A robot's sprung wheel slides up and down on two upright rods; with two wheels that makes 400 rods a year. Each rod stands on a 6 mm steel plate and is held by one M6 × 16 screw from below. Its top is steadied by a 12.1 mm hole in a 3 mm steel flange whose underside is 141 mm above the plate. Nothing may stand higher than 149 mm.

Two sealed linear ball bushes run on the rod, with a bore of 12.02 mm as fitted. When the wheel pushes hardest they press on it with 241 N at 51 mm and 147 N the other way at 119 mm, and at right angles to that with some 80 N each, again opposed. The rod is pushed up through both bushes from below. Disinfectant mist reaches it.

Balls running on a rod need a hard surface, and the mist would rust plain shafting. So I take hardened shaft steel, grind it to 11.96 mm and hard-chrome it 0.015 mm thick to 11.99 mm, which is 12 g6. That leaves 0.03 mm of play in the bushes.

With its ends taken as simple supports, the rod bends most at the lower bush: 131 N × 51 mm = 6.7 N m one way and 2 N m across it, together 41 MPa on a 12 mm section.

At 147 mm long it passes right through the flange and stays below the limit. The top tapers by 1 mm a side over 2 mm, to find the bushes and the flange hole. The foot is faced square and tapped M6 in its soft core, 12 mm deep for the 10 mm of screw that reaches it.

The part in FreeCAD (millimetres):

```python
"""Guide rod. Hardened shafting, ground under size for its chrome; it stands on its plate at z = 0, screwed from below, and its top passes through the flange."""

import FreeCAD as App
import Part
from FreeCAD import Vector

UP = Vector(0, 0, 1)
DOWN = Vector(0, 0, -1)
PITCH = {3: 0.5, 4: 0.7, 5: 0.8, 6: 1, 10: 1.5}
ROD_L = 147
ROD_THREAD = 12
ROD_GROUND = 11.96


def turned(profile):
    """Revolves corners (r, z) about z."""
    points = [Vector(x, 0, z) for x, z in profile]
    face = Part.Face(Part.makePolygon(points + points[:1]))
    return face.revolve(Vector(0, 0, 0), UP, 360)


def drill(shape, spot, out, d, depth):
    return shape.cut(Part.makeCylinder(d / 2, depth, spot, -out))


def tap(shape, spot, out, d, depth):
    """Blind threads, with the core hole three pitches deeper."""
    shape = drill(shape, spot, out, d, depth)
    return drill(shape, spot, out, d - PITCH[d], depth + 3 * PITCH[d])


r = ROD_GROUND / 2
part = turned([(0, 0), (r - 0.5, 0), (r, 0.5), (r, ROD_L - 2), (r - 1, ROD_L), (0, ROD_L)])
part = tap(part, Vector(0, 0, 0), DOWN, 6, ROD_THREAD)

result = part
Part.show(result)
```
